We need 10,000 weights a year to balance the head of a small vortex mixer, which has 87 g running 2 mm off the motor's axis at up to 3,200 rpm. The weight rides on the crank's hub, a steel cylinder 20 mm across and 11 mm high, and has to give about 175 g mm on the side away from the crank pin, its fixing included; on that side the hub has a radial M4 thread, 6 mm above its underside and free to within 3 mm of the axis. Fixed iron lies 1 mm below the hub's underside, the orbiting head 1 mm above its top, and the nearest idler crank comes within 27.5 mm of the axis, all in damp air inside the housing.

The head's 87 g × 2 mm make 174 g mm to cancel. A 90 degree sector between 10 and 20 mm radius keeps the mass near the line opposite the pin, where it counts most. At 9 mm high it weighs about 11 g with its centre 13 mm out, which gives about 145 g mm, and its M4 x 12 screw adds about 30.

The outline is the same over the whole height, so sintered steel can be pressed in one level, and 10,000 a year pay for the die. Only the 4.2 mm screw hole lies across the pressing direction and is drilled afterwards. Bare, the porous steel would rust in the damp air, so the drilled weight is steam-blackened, which closes its pores.

A flat 17 mm from the axis seats the screw's head, which stays about 6 mm clear of the idlers. At full speed the screw holds some 20 N (175 g mm × (335 rad/s)²), little for an M4. The hollow fits the hub's curve, so the weight can't twist about its single screw.

CAD program (build123d, mm):

```python
"""Counterweight."""

import math
from functools import cache
from build123d import *

HUB_D = 20
WEIGHT_R, WEIGHT_FLAT, WEIGHT_ANGLE, WEIGHT_H, WEIGHT_HOLE = 20, 17, 90, 9, 4.2


def slope(angle):
    return math.tan(math.radians(angle))


@cache
def weight_face():
    with BuildSketch() as face:
        Circle(WEIGHT_R)
        Circle(HUB_D / 2, mode=Mode.SUBTRACT)
        reach = WEIGHT_FLAT * slope(WEIGHT_ANGLE / 2)
        Polygon((0, 0), (-reach, -WEIGHT_FLAT), (reach, -WEIGHT_FLAT), align=None, mode=Mode.INTERSECT)
        fillet(face.vertices(), 0.8)
    return face.sketch


@cache
def make_counterweight():
    """Cancels the head and the crank pins: about 175 g mm with its screw.
    The origin is on the hub's axis, level with its M4 thread, 6 mm above the hub's underside; the crank pin lies toward +y."""
    with BuildPart() as weight:
        extrude(weight_face(), WEIGHT_H / 2, both=True)
        Cylinder(WEIGHT_HOLE / 2, 2 * WEIGHT_R, rotation=(90, 0, 0), mode=Mode.SUBTRACT)
    return weight.part


result = make_counterweight()
```
